The compass mast of a drone stands on a 2 mm plate tongue, outside the hub's wall. On its own the tongue would sway. Design a support below it.

Datum: hub axis, x forward, mid-height between the hub's plates.
- Plates: faces 21 mm above and below; each has a 4.5 mm hole at x = 168. The lower plate ends at x = 174. The upper plate's tongue tapers from 70 mm wide at x = 161 to 26 mm at the mast.
- Mast: axis at x = 184. An M4 cap screw, head 7 mm across, comes from below through the support and the upper plate into the mast.
- The hub's wall ends at x = 158.5. A cable grommet, 9.5 mm across, sits at x = 169, 16 to the left.
- Mast and receiver weigh under 0.1 kg, but the rotors shake them at 41 to 78 Hz, so stiffness counts.
- Outdoors, wet. Yearly need: 300.

Stiffness, not strength, decides. I put a post between the two plates and let a nose reach out from its top under the mast, so the mast's sway is carried into both plates.

The post is 12 × 12 mm and 42 high, from x = 162 to 174. It clears the wall by 3.5 mm and the grommet by about 5. An M4 thread, 11 mm deep, in each end ties it to the plates.

The nose is 6 mm thick, 12 wide and reaches x = 192. Against bending it is about 12 times as stiff as the 2 mm tongue at the mast, where that is 26 mm wide, and still over 7 times at the post's face, where the tongue has widened to 45 mm. A 4.5 mm hole at x = 184 lets the mast's screw clamp nose, plate and mast together.

The inner corner has a radius of 5.2 mm. It ends 1.3 mm before the screw's head, so the head still sits flat. One profile, 12 mm wide, is quickly milled from 6061-T6.

CAD program (CadQuery, mm):

```python
"""Mast bracket."""

import cadquery as cq

PITCH = {3: 0.5, 4: 0.7, 5: 0.8}  # ISO metric coarse
CLEARANCE = {3: 3.4, 4: 4.5, 5: 5.5}  # ISO 273 medium
HUB_GAP = 42
STANDOFF_TAP = 11
MAST_X = 184
CORBEL_X, CORBEL_W, CORBEL_END, CORBEL_T, CORBEL_R = 168, 12, 192, 6, 5.2  # a bracket between both plates carries the mast


def tapped_hole(body, face, x, d, depth):
    for diameter, deep in ((d, depth), (d - PITCH[d], depth + 3 * PITCH[d])):
        body = body.faces(face).workplane(origin=(x, 0, 0)).hole(diameter, deep)
    return body


def corbel_outline():
    """From the side, about mid-height between the plates: a post between them, and a nose under the mast."""
    back, front, top = CORBEL_X - CORBEL_W / 2, CORBEL_X + CORBEL_W / 2, HUB_GAP / 2
    return (
        cq.Workplane("XZ")
        .moveTo(back, -top)
        .lineTo(front, -top)
        .lineTo(front, top - CORBEL_T - CORBEL_R)
        .tangentArcPoint((CORBEL_R, CORBEL_R))
        .lineTo(CORBEL_END, top - CORBEL_T)
        .lineTo(CORBEL_END, top)
        .lineTo(back, top)
        .close()
    )


bracket = corbel_outline().extrude(CORBEL_W / 2, both=True)
for face in ("<Z", ">Z"):
    bracket = tapped_hole(bracket, face, CORBEL_X, 4, STANDOFF_TAP)
bracket = bracket.faces(">Z").workplane(origin=(MAST_X, 0, 0)).hole(CLEARANCE[4])

result = bracket
```
